The operator of a crop-spraying drone opens its tank for every load, in wet gloves, so the filler needs a lid that turns easily and doesn't leak when the liquid sloshes. The neck has an M100 x 4 thread and an 88 mm bore, and a flat gasket, 99.6 mm outside, 5 mm wide and 2 mm thick, lies on its mouth; a retaining ring round the neck begins 17.8 mm below the mouth. In the lid's centre goes a bought breather with an M12 thread 12 mm long and a nut underneath, which also holds a strap; the contents are pesticides and liquid fertiliser, and our moulds can't form a full thread.

Polypropylene stands up to the chemicals and moulds well at 2,000 a year. The skirt is moulded with a 96 mm bore and a 5 mm wall; the thread is cut afterwards, and leaves 3 mm behind it. The skirt reaches 17 mm below the neck's mouth, so about four turns hold the lid, and it stops short of the retaining ring.

For grip there is a second wall outside, 122 mm across, with twelve shallow scallops for the fingers. One solid wall between thread and grip would be 13 mm thick and sink badly. Two walls sink less, but they don't cool evenly: the skirt, at 5 mm, is twice as thick as the grip and the roof, so it cools last, sets the holding time and can still sink where it meets the roof.

Inside, the roof is relieved by 0.6 mm except for a land over the gasket's outer part. Hand force then presses on a narrow ring, and squeezes the gasket from 2 mm to about 1.7 mm. The roof is 2.5 mm thick at that land and 1.9 mm inside it. A ring and six ribs, 1.5 mm high, stiffen it, and a boss in the middle carries the breather in a 12.4 mm hole.

The part in build123d (millimetres):

```python
"""Filler cap, as it sits on the tank: the neck's mouth is at z = 315, and the cap's rim at z = 298."""

import math
from build123d import *

DRAFT = 0.6
FILLER_D = 100
FILLER_TOP = 315
FILLER_PITCH = 4
VENT_D = 12
CAP_SEAT, CAP_WALL, CAP_R, CAP_RIM = FILLER_TOP + 1.7, 2.5, 61, 298
CAP_TOP = CAP_SEAT + CAP_WALL + 1.5
CUT = Mode.SUBTRACT
UP = (Align.CENTER, Align.CENTER, Align.MIN)
X, Y, Z = Vector(1, 0, 0), Vector(0, 1, 0), Vector(0, 0, 1)


def widened(d, depth, draft=DRAFT):
    return d + 2 * depth * math.tan(math.radians(draft))


def outline(points, plane=Plane.XY, radius=0):
    clockwise = sum(a[0] * b[1] - a[1] * b[0] for a, b in zip(points, points[1:] + points[:1])) < 0
    with BuildSketch(plane) as flat:
        Polygon(*(points[::-1] if clockwise else points), align=None)
        if radius:
            fillet(flat.vertices(), radius)
    return flat.sketch


def rods(spots, along, length, d, d_end=None, mode=Mode.ADD):
    """Bosses, pins or holes: cylinders or cones that start at the spots."""
    with Locations(*[Plane(at, z_dir=along) for at in spots]):
        if d_end is None:
            Cylinder(d / 2, length, align=UP, mode=mode)
        else:
            Cone(d / 2, d_end / 2, length, align=UP, mode=mode)


def thread_bore(at, along, depth, d, core=None):
    """A thread with its relief, at the major diameter; or with core, as it is moulded for threading."""
    rods([at], along, depth, core or d, widened(core, -depth) if core else None, CUT)


def turned(profile, at=(0, 0, 0), mode=Mode.ADD):
    """Revolves (radius, z) about an upright axis."""
    revolve(outline(profile, Plane(at, x_dir=X, z_dir=-Y)), Axis(at, Z), mode=mode)


def cap_form(wall):
    with BuildPart() as form:
        with BuildSketch(Plane.XY.offset(CAP_RIM)):
            Circle(CAP_R - wall)
            with PolarLocations(CAP_R + 17, 12, 15):
                Circle(19.5 + wall, mode=CUT)
        extrude(amount=CAP_SEAT + CAP_WALL - wall - CAP_RIM, taper=2)
    return form.part


moulded = False

top = CAP_SEAT + CAP_WALL
with BuildPart() as cap:
    add(cap_form(0))
    add(cap_form(CAP_WALL), mode=CUT)
    rods([(0, 0, CAP_RIM)], Z, CAP_SEAT - CAP_RIM, FILLER_D + 6, FILLER_D + 6.4)
    thread_bore((0, 0, CAP_RIM), Z, CAP_SEAT - CAP_RIM, FILLER_D, moulded and FILLER_D - FILLER_PITCH)
    turned([(13, CAP_SEAT), (FILLER_D / 2 - 3.2, CAP_SEAT), (FILLER_D / 2 - 3.8, CAP_SEAT + 0.6), (13.6, CAP_SEAT + 0.6)], mode=CUT)  # leaves a land for the gasket
    with BuildSketch(Plane.XY.offset(top)):
        Circle(50)
        Circle(47.5, mode=CUT)
        with PolarLocations(30, 6, 30):
            Rectangle(37, 2.2)
        Circle(14)
    extrude(amount=CAP_TOP - top)
    rods([(0, 0, CAP_SEAT)], Z, CAP_TOP - CAP_SEAT, VENT_D + 0.4, VENT_D + 0.2, CUT)

result = cap.part
```
